Links work in pairs in a toggle gripper, one on each side of the crosshead and the jaw's tail, and push the tail outward to shut the jaw.
- Pin centres are 11 mm apart. All links must match, or the jaws won't close parallel.
- The pins' ends are 3.05 mm across when they go in; riveting then swells them to fill holes of 3.2 mm.
- A pair carries up to 830 N in compression.
- Measured from the middle plane, a link starts at 5.4 mm. Screws of a sensor bracket may reach in to 8 mm, and the pins' heads take 0.8 mm of that room.
- With the jaws open, the cylinder body's top lies 6.1 mm below the lower pin.
- 10 million greased cycles.
- 24,000 links a year.

Equal pitch matters more than any other size. Each link is therefore blanked and pierced in a single stroke, so the die sets the 11 mm and not an operator. At 24,000 a year the die is well used.

The sheet is C45, 1.5 mm thick, hardened and plated. That leaves 8 - 5.4 - 1.5 - 0.8 = 0.3 mm to a sensor screw at its deepest. Each link takes 415 N: 86 MPa on the pin hole (3.2 x 1.5 mm) and 36 MPa across the waist, 7.6 mm wide. With so little stress, a short strut like this has no tendency to buckle.

The eyes are 10.4 mm across. They pass 0.9 mm above the body with the jaws open. Smooth arcs join them to the waist, with no corner where a crack could start.

The part in OpenSCAD (millimetres):

```openscad
// Link. Waisted like a chain plate; the waist's arc meets the first eye at x, y.

$fn = 96;

LINK_L = 11;
LINK_T = 1.5;
LINK_EYE_D = 10.4;
LINK_WAIST = 7.6;
PIN_END_D = 3.2;

eye = LINK_EYE_D / 2;
half = LINK_L / 2;
waist = LINK_WAIST / 2;
r = (pow(half, 2) + pow(waist, 2) - pow(eye, 2)) / (2 * (eye - waist));
x = half * eye / (eye + r);
y = (waist + r) * eye / (eye + r);

module waisted_web() {
    difference() {
        translate([x, -y])
            square([LINK_L - 2 * x, 2 * y]);
        for (side = [-1, 1])
            translate([half, side * (waist + r)])
                circle(r);
    }
}

module link() {
    linear_extrude(LINK_T)
        difference() {
            union() {
                for (px = [0, LINK_L])
                    translate([px, 0])
                        circle(d = LINK_EYE_D);
                waisted_web();
            }
            for (px = [0, LINK_L])
                translate([px, 0])
                    circle(d = PIN_END_D);
        }
}

link();
```
